Inside a small steam relief valve, a moving pin carries the soft seal and is pushed shut by a spring. Design the pin. Zero is the underside of the valve's head, plus outward.

- Seal: a silicone cap with a blind hole, 1.8 mm wide and 1.3 mm deep. Its back lies at -5.1 when shut.
- Housing bore: 5.2 mm.
- Spring: 3.6 mm inside, 4.4 mm outside, from -4.1 to a fixed disc at +3. It pushes with 1.95 N shut and 2.35 N open.
- The disc is 0.8 mm thick with a 2.2 mm hole in the middle, free to guide the pin.
- Travel: 0.8 mm outward, then a firm stop before the spring is solid.
- Steam must pass the pin through at least 5 mm².
- Hot drinking water and steam. 200,000 a year.

Everything here is round and in line, so the pin is turned from C260 brass bar in one chucking. C260 has no added lead.

A 2 mm spigot, 1.3 mm long, fills the cap's hole with 0.2 mm of stretch to hold it. Behind it a 4.4 mm collar, 1 mm thick, backs the cap and carries the spring. In the 5.2 mm bore it leaves π/4 x (5.2² - 4.4²) = 6 mm² for steam.

The next length is 3.2 mm across and keeps the spring in line, with 0.2 mm clearance all round. It ends in a shoulder at +2.2, which meets the disc after exactly 0.8 mm, so the spring never acts as the stop.

A 2 mm stem runs on through the disc's hole and guides the outer end. Both ends are chamfered by 0.2 mm to help the cap and the disc go on.

The part in FreeCAD (millimetres):

```python
"""Plunger."""

import FreeCAD as App
import Part
from FreeCAD import Vector

CROWN_H = 4.4
RETAINER_Z = 3
STEM_D = 2
INLET_D = 3
VALVE_SEAT = -6.5
SEAT_CHAMFER = 0.2
SEAL_D = 4
SEAL_H = 1.2
SEAL_SET = 0.1
COLLAR_D, COLLAR_T, GUIDE_D, SPIGOT_D, SPIGOT_L, LIFT = 4.4, 1, 3.2, 2, 1.3, 0.8
COLLAR_Z = VALVE_SEAT - SEAT_CHAMFER - SEAL_SET + (SEAL_D - INLET_D) / 2 + SEAL_H
SPRING_Z = COLLAR_Z + COLLAR_T
PLUNGER = [(SPIGOT_D, COLLAR_Z - SPIGOT_L, COLLAR_Z), (COLLAR_D, COLLAR_Z, SPRING_Z),
           (GUIDE_D, SPRING_Z, RETAINER_Z - LIFT), (STEM_D, RETAINER_Z - LIFT, CROWN_H)]  # diameter, from, to

steps = [Part.makeCylinder(d / 2, top - foot, Vector(0, 0, foot)) for d, foot, top in PLUNGER]
plunger = steps[0].multiFuse(steps[1:]).removeSplitter().Solids[0]
box = plunger.BoundBox
ends = [e for e in plunger.Edges
        if e.BoundBox.ZMin > box.ZMax - 0.01 or e.BoundBox.ZMax < box.ZMin + 0.01]
plunger = plunger.makeChamfer(0.2, ends)

result = plunger
Part.show(result)
```
